Ten litres of spray liquid ride under the drone's frame, between its legs. Design the tank; it also carries battery and pump. Datum: aircraft centre at arm height, z up, nose toward -y, ground at z = -402.

- Legs: 18 mm, axes from (±88.8, ±55, -22.5), leaning out 19°. Their brackets bolt on with M5 at (±128.5, ±55, -184), square to the legs.
- Battery tray: 156 mm wide, y = -87 to 130, underside at z = -165, M5 at (±71, -60) and (±45, 121.5). The pack slides out to the rear.
- Filler: screw cap on an 80 x 4 square thread, axis at y = -175, rim at z = -132.
- Outlet: M27 x 2, facing down at (0, 8, -328).
- Pump plate: four M5, 76 x 40 mm apart, centred at (0, 147.5, -291.5) on a 42° rear slope.

A 3 g landing puts about 440 N on the four leg bolts. Chemicals, sun. 600 a year.

The tank is a hollow, closed shape that must carry metal threads, at only 600 a year. Rotational moulding in HDPE does that with a simple mould and no welded seam. The powder must be a UV-stabilised grade, since plain HDPE turns brittle in the sun.

The wall is 3.5 mm, with most outer edges rounded to 9 mm so that the powder covers them evenly. The upper flanks lean with the legs, so the brackets lie flat. Below them the tank widens to 274 mm. A shallow bay in the top, open to the rear, takes the battery, and a nose in front brings the filler out where a can reaches it.

Twelve blind M5 inserts are moulded in, with 3.5 mm of plastic around each. Their flanges stand 2 mm out of the wall, and brackets, tray and pump plate bear on them; the outlet bears on its bush's collar, which stands out 3 mm. A leg bolt takes about 110 N in the hard landing, and no screw pierces the wall.

The outlet's bush sits in a sump 10 mm deep. The plastic over it ends 1 mm under the tank's floor, so the floor drains and only a little stays around the bush. The 64 mm mouth, its thread and the drain hole are cut afterwards.

The part in CadQuery (millimetres):

```python
"""Tank."""

import math
import cadquery as cq

ARM_Z = 402
PLATE_T, PLATE_GAP = 2.5, 40
PLATE_OUT = PLATE_GAP / 2 + PLATE_T
SKID_X = 215
FOAM_D = 26
SKID_Z = FOAM_D / 2
LEG_Y = 55
LEG_LEAN = 19
LEG_SPAN = (ARM_Z - PLATE_OUT - SKID_Z) / math.cos(math.radians(LEG_LEAN))
LEG_TOP_X = SKID_X - LEG_SPAN * math.sin(math.radians(LEG_LEAN))
BRACKET_AT = 222
BRACKET_PAD = 13
TANK_WALL, TANK_R = 3.5, 9
TANK_TOP, TANK_BOTTOM, TANK_HALF = -145, -318, 137
TANK_FRONT, TANK_REAR = -140, 178
NUT_FLANGE = 2
NUT_FLATS = 10
NUT_L = 11
NOSE_HALF, NOSE_Y, NOSE_DECK = 46, -222, -150
NECK_Y, FILL_D, FILL_TOP = -175, 80, -132
FILL_PITCH, FILL_GROOVE, FILL_ROOT_D, FILL_THREAD_L, THREAD_CUTTER_D = 4, 2.2, 77.4, 13.5, 20  # square thread 80 x 4
BAY_HALF, BAY_FRONT, BAY_REAR, BAY_FLOOR = 88, -98, 220, -167
PACK_L = 200
PACK_Y = 15
STOP_Y = PACK_Y + PACK_L / 2 + 6.5
TRAY_SCREWS, STOP_SCREWS = [(x, -60) for x in (-71, 71)], [(x, STOP_Y) for x in (-45, 45)]
DRAIN_Y = 8
DRAIN_D = 72
DRAIN_L = 10
DRAIN_FLATS = 32
DRAIN_NUT_L = 9
DRAIN_HOLE = 25
PUMP_NUTS = [(x, y) for x in (-38, 38) for y in (-20, 20)]
DOWN = (0, 0, -1)


def sin(degrees):
    return math.sin(math.radians(degrees))


def cos(degrees):
    return math.cos(math.radians(degrees))


def tan(degrees):
    return math.tan(math.radians(degrees))


def rod(at, d, length):
    """An upright cylinder; a negative length runs down."""
    return cq.Workplane("XY", origin=at).circle(d / 2).extrude(length)


def seam(body, *parts, tol=1e-3):
    """The edges of body that lie on no edge of its parts."""
    old = [(edge, edge.BoundingBox()) for part in parts for edge in part.edges().vals()]

    def is_new(edge):
        x, y, z = edge.positionAt(0.37).toTuple()
        point = cq.Vertex.makeVertex(x, y, z)
        return not any(
            box.xmin - tol < x < box.xmax + tol
            and box.ymin - tol < y < box.ymax + tol
            and box.zmin - tol < z < box.zmax + tol
            and point.distance(other) < tol
            for other, box in old
        )

    return body.edges().filter(is_new)


def join(body, tool, radius):
    """Adds tool to body and fillets where they meet."""
    return seam(body.union(tool), body, tool).fillet(radius)


def flank_x(z):
    """The tank's upper flanks run beside the legs."""
    return LEG_TOP_X + (-PLATE_OUT - z) * tan(LEG_LEAN) - (BRACKET_PAD + NUT_FLANGE) / cos(LEG_LEAN)


TANK_WAIST = TANK_TOP - (TANK_HALF - flank_x(TANK_TOP)) / tan(LEG_LEAN)
TANK_SECTION = [(flank_x(TANK_TOP), TANK_TOP), (TANK_HALF, TANK_WAIST), (TANK_HALF - 1, -250), (116, -284), (58, TANK_BOTTOM)]
TANK_SIDE = [(-114, TANK_TOP), (TANK_FRONT, TANK_WAIST), (TANK_FRONT + 1, -240), (-66, TANK_BOTTOM), (118, TANK_BOTTOM), (TANK_REAR - 1, -265), (TANK_REAR, TANK_WAIST), (TANK_REAR - 10, TANK_TOP)]
TANK_PLAN = [(150, -78), (72, TANK_FRONT - 6), (-72, TANK_FRONT - 6), (-150, -78), (-150, 132), (-100, 188), (100, 188), (150, 132)]
NOSE_SIDE = [(-90, NOSE_DECK), (NOSE_Y, NOSE_DECK), (NOSE_Y, -182), (-90, -262)]
NOSE_PLAN = [(NOSE_HALF, -80), (NOSE_HALF, -203), (24, NOSE_Y - 1), (-24, NOSE_Y - 1), (-NOSE_HALF, -203), (-NOSE_HALF, -80)]
TANK_MOUTH, BRACKET_Z = FILL_D - 16, SKID_Z - ARM_Z + BRACKET_AT * cos(LEG_LEAN)


def rounded_hull(views, inset):
    """What lies within all the views, with every edge rounded."""
    first, *others = [
        cq.Workplane(plane).polyline(points).close().offset2D(-TANK_R, "intersection").extrude(400, both=True)
        for points, plane in views
    ]
    hull = first
    for prism in others:
        hull = hull.intersect(prism)
    grown = hull.solids().val().shell([], TANK_R - inset)
    skin = max(grown.Shells(), key=lambda shell: shell.Area())
    return cq.Workplane(obj=cq.Solid.makeSolid(skin))


def tank_body(inset=0):
    """The tank as a solid, less inset all round."""
    section = [*TANK_SECTION, *((-x, z) for x, z in reversed(TANK_SECTION))]
    tank = join(
        rounded_hull([(section, "XZ"), (TANK_SIDE, "YZ"), (TANK_PLAN, "XY")], inset),
        rounded_hull([(NOSE_SIDE, "YZ"), (NOSE_PLAN, "XY")], inset),
        4 + inset,
    )

    bay = cq.Sketch().rect(2 * (BAY_HALF + inset), BAY_REAR - BAY_FRONT + 2 * inset).vertices().fillet(10 + inset)
    cutter = (
        cq.Workplane("XY", origin=(0, (BAY_FRONT + BAY_REAR) / 2, BAY_FLOOR - inset))
        .placeSketch(bay)
        .extrude(40, taper=-8)
        .faces("<Z")
        .edges()
        .fillet(4 + inset)
    )
    tank = seam(tank.cut(cutter), tank, cutter).fillet(6 - inset)

    neck = rod((0, NECK_Y, NOSE_DECK - 8), FILL_D - 2 * inset, FILL_TOP - NOSE_DECK + 8 - inset)
    tank = join(tank, neck, 0.5 + inset)
    drain = rod((0, DRAIN_Y, TANK_BOTTOM + 8), DRAIN_D - 2 * inset, -(DRAIN_L + 8 - inset))
    tank = join(tank, drain, 1 + inset)
    return tank.faces("<Z").edges().fillet(5 - inset)


FLANK_NUTS = [cq.Plane((s * flank_x(z), y, z), normal=(s * cos(LEG_LEAN), 0, sin(LEG_LEAN)))
              for z in [BRACKET_Z - (BRACKET_PAD + NUT_FLANGE) * sin(LEG_LEAN)] for s in (1, -1) for y in (-s * LEG_Y, s * LEG_Y)]
SLOPE_FOOT, SLOPE_HEAD = (cq.Vector(0, *p) for p in TANK_SIDE[4:6])
SLOPE = cq.Plane((SLOPE_FOOT + SLOPE_HEAD) * 0.5, xDir=(1, 0, 0), normal=cq.Vector(1, 0, 0).cross(SLOPE_HEAD - SLOPE_FOOT))
TANK_NUTS = [*FLANK_NUTS, *(cq.Plane((x, y, BAY_FLOOR)) for x, y in TRAY_SCREWS + STOP_SCREWS), *(cq.Plane(SLOPE.toWorldCoords((x, y, 0)), normal=SLOPE.zDir * -1) for x, y in PUMP_NUTS)]
DRAIN_SEAT = cq.Plane((0, DRAIN_Y, TANK_BOTTOM - DRAIN_L), normal=DOWN)


def insert_body(flats, length):
    """What the wall grows round: a hexagon against turning, with a groove against pulling out."""
    groove = cq.Workplane("XY", origin=(0, 0, -length / 2 - 2)).circle(flats).circle((flats - 1) / 2).extrude(3)
    return (
        cq.Workplane("XY")
        .polygon(6, flats / cos(30))
        .extrude(-length)
        .rotate((0, 0, 0), (0, 0, 1), 30)
        .cut(groove)
    )


TANK_INSERTS = [*((seat, NUT_FLATS, NUT_L) for seat in TANK_NUTS), (DRAIN_SEAT, DRAIN_FLATS, DRAIN_NUT_L)]


def insert_boss(flats, length):
    """The wall over an insert."""
    return (
        cq.Workplane("XY", origin=(0, 0, -1))
        .polygon(6, flats / cos(30))
        .offset2D(TANK_WALL)
        .extrude(-(length + TANK_WALL - 1))
        .faces("<Z")
        .edges()
        .fillet(TANK_WALL - 0.3)
        .rotate((0, 0, 0), (0, 0, 1), 30)
    )


def at_inserts(make):
    """One of what make gives at every insert."""
    return cq.Workplane("XY").newObject(
        [make(*size).val().moved(cq.Location(seat)) for seat, *size in TANK_INSERTS]
    )


FILL_GROOVE_START = FILL_TOP - FILL_THREAD_L

tank = tank_body().cut(tank_body(TANK_WALL))
tank = join(tank, at_inserts(insert_boss), 1.5)
tank = tank.cut(at_inserts(insert_body))
tank = tank.cut(rod((0, NECK_Y, FILL_TOP), TANK_MOUTH, -(TANK_WALL + 1)))
tank = tank.cut(rod((0, DRAIN_Y, TANK_BOTTOM - DRAIN_L), DRAIN_HOLE, DRAIN_NUT_L + TANK_WALL))

# a right-hand square thread whose groove passes +x with its lower flank at FILL_GROOVE_START
r0, r1 = FILL_ROOT_D / 2, FILL_D / 2 + 0.5
one_turn = (
    cq.Workplane("XZ")
    .polyline([(r0, 0), (r1, 0), (r1, FILL_GROOVE), (r0, FILL_GROOVE)])
    .close()
    .sweep(cq.Wire.makeHelix(FILL_PITCH, FILL_PITCH, (r0 + r1) / 2), isFrenet=True)
)
for k in range(4):
    tank = tank.cut(one_turn.translate((0, NECK_Y, FILL_GROOVE_START + k * FILL_PITCH)))
tank = tank.cut(
    rod((FILL_ROOT_D / 2 + THREAD_CUTTER_D / 2 - 0.02, NECK_Y, FILL_GROOVE_START + 0.03), THREAD_CUTTER_D, FILL_GROOVE - 0.06)
)  # the thread's run-out

result = tank
```
